- In a small outrunner motor, this part surrounds the magnets, closes their magnetic circuit and holds them against spin.
- Datum: its lower edge, on the motor's axis.
- Twelve magnets, 3.2 wide, 1.2 thick and 6 high, 0.17 g each, sit from height 1.0 to 7.0. Their outer faces lie on a radius of 8.38, with 0.02 left for adhesive.
- An aluminium cap enters from above with a 16.84 spigot; its rim rests at height 8.5.
- Balancing putty, 0.8 high, needs a place inside, under the magnets.
- The fixed foot below ends 1.5 under the datum; wires pass there.
- Outside diameter 20 at most.
- 60,500 rpm unloaded, in damp halls.
- 12,000 needed each year.

The circuit needs a magnetic material, so the ring is mild steel, turned from tube. Bore, outside and ends are cut in one chucking to keep the bell in balance, then the ring is blackened against rust. The black layer protects only with oil in it, so the ring is wiped with oil once the magnets and the putty are bonded.

The bore is 16.8: it seats the magnets and grips the spigot with 0.04 of press. A small chamfer at the top leads the spigot in.

The wall is a compromise between weight and magnetism. At 0.8 mm, half a magnet's flux crosses 0.8 x 8.5 of steel: 1.2 T x (1.6 x 6) / (0.8 x 8.5) = 1.7 T. That is close to saturation, so a thinner wall would leak more field.

The spin is no issue for the wall. At full speed each magnet pulls 0.00017 x 0.0078 x 6,330² = 53 N. All twelve put 12 x 53 / (2π x 6.8) = 15 MPa into the wall, and the ring's own mass adds about 24. That makes 39, where mild steel yields at 235.

The press loads the wall harder. On a spigot that did not give at all, it would put 0.04 / 16.8 x 210,000 = 500 MPa into the top edge. The aluminium gives too, but the edge may still yield a little when the cap goes in. Mild steel bears that without cracking, and a wall at its yield still presses on the spigot with 235 x 0.8 / 8.4 = 22 MPa.

The ring runs on 1 mm below the magnets, and this skirt takes the putty.

The part in CadQuery (millimetres):

```python
"""Flux ring."""

import cadquery as cq

BELL_D = 18.4
BELL_BORE = 16.8
BELL_H = 8.5
LEAD_IN = 0.2

bore, out = BELL_BORE / 2, BELL_D / 2

# A half section (radius, height), for a revolve about z.
result = (
    cq.Workplane("XZ")
    .polyline(
        [
            (bore, 0),
            (out - LEAD_IN, 0),
            (out, LEAD_IN),
            (out, BELL_H),
            (bore + LEAD_IN, BELL_H),
            (bore, BELL_H - LEAD_IN),
        ]
    )
    .close()
    .revolve(360, (0, 0, 0), (0, 1, 0))
)
```
